A cable harness rises through the middle of a robot's base drive, which is full of grease. This part keeps the two apart. Heights are from the underside of the drive's output carrier.

- The carrier has a 58 mm bore from 0 to 70 mm.
- The turret above has a 58 mm bore from 165 mm up to its floor at 182 mm. Carrier and turret are bolted together and turn as one.
- Between them a gear with a 62 mm bore spins at up to 730 rpm; it must not be touched.
- A plastic liner, 49.6 mm outside, drops in from above and hangs on the upper end by a 56 mm collar.
- The part goes in from below, before the turret is fitted. No grease may pass at either end.
- 200 are needed a year.

Carrier and turret don't move against each other, so one fixed pipe can bridge them without a running seal. It is turned from drawn C45 tube, whose 50 mm bore stays as delivered and takes the liner with 0.4 mm of play.

The pipe is 188 mm long. A 70 mm collar, 5 mm thick, stops it against the carrier's underside. The next 70 mm are 57.96 mm across and are bonded into the carrier with retaining compound, which both holds and seals.

Above that the outside drops to 57.8 mm. This length slides freely through the carrier's bore during fitting, and clears the spinning gear by 2.1 mm all round. Near the top a groove 54 mm across holds an O-ring that seals in the turret's bore; 2 mm of wall is left under it. Both mouths have 1.5 mm chamfers, so the liner enters without being shaved.

The model, in CadQuery:

```python
"""J1 pipe. z = 0 is the collar's lower face, 5 mm below the carrier's underside; J1_PIPE_Z counts from the robot's foot."""

import cadquery as cq

PLAY = 0.04
LEAD = 0.8  # lead-in chamfer of bores and spigots
J1_PIPE = (58, 50, 70)
J1_PIPE_Z = (255, 443)

d, bore, collar = J1_PIPE
length = J1_PIPE_Z[1] - J1_PIPE_Z[0]
mouth = 1.5
seat = (d - PLAY) / 2
relief = d / 2 - 0.1

J1_PIPE_RING = 178  # the O-ring's place on the pipe

# A collar, a seat that is bonded into the reducer's carrier, and a relief; the mouths are broken for the liner.
pipe = (
    cq.Workplane("XZ")
    .polyline([
        (bore / 2 + mouth, 0),
        (collar / 2 - 0.5, 0),
        (collar / 2, 0.5),
        (collar / 2, 5 - 0.5),
        (collar / 2 - 0.5, 5),
        (seat, 5),
        (seat, 75),
        (relief, 77),
        (relief, length - LEAD),
        (relief - LEAD, length),
        (bore / 2 + mouth, length),
        (bore / 2, length - mouth),
        (bore / 2, mouth),
    ])
    .close()
    .revolve(360, (0, 0, 0), (0, 1, 0))
)

groove = (
    cq.Workplane("XY", origin=(0, 0, J1_PIPE_RING - 1.7))
    .circle((d + 2) / 2)
    .circle((d - 4) / 2)
    .extrude(2 * 1.7)
)

result = pipe.cut(groove)
```
